A gripper's type marking goes on its anodised top face, in a flat recess 25 mm long, 10 mm wide and 0.3 mm deep with fully rounded ends. The marking must stay below the face, where parts and gloved hands brush past, and resist light grease; 1,000 are needed each year.

Self-adhesive PET foil resists grease and needs no fasteners. A steel-rule die cuts it in one stroke.

The label is 24.5 x 9.5 mm with round ends, which leaves 0.25 mm all round for placing it by hand. At 0.2 mm thick it lies 0.1 mm below the face, so nothing that brushes past catches its edge. The round ends leave no corners to lift.

The model, in CadQuery:

```python
"""Label."""

import cadquery as cq

LABEL_L = 25
LABEL_W = 10
LABEL_T, LABEL_GAP = 0.2, 0.25

result = (
    cq.Workplane("XY")
    .slot2D(LABEL_L - 2 * LABEL_GAP, LABEL_W - 2 * LABEL_GAP)
    .extrude(LABEL_T)
)
```
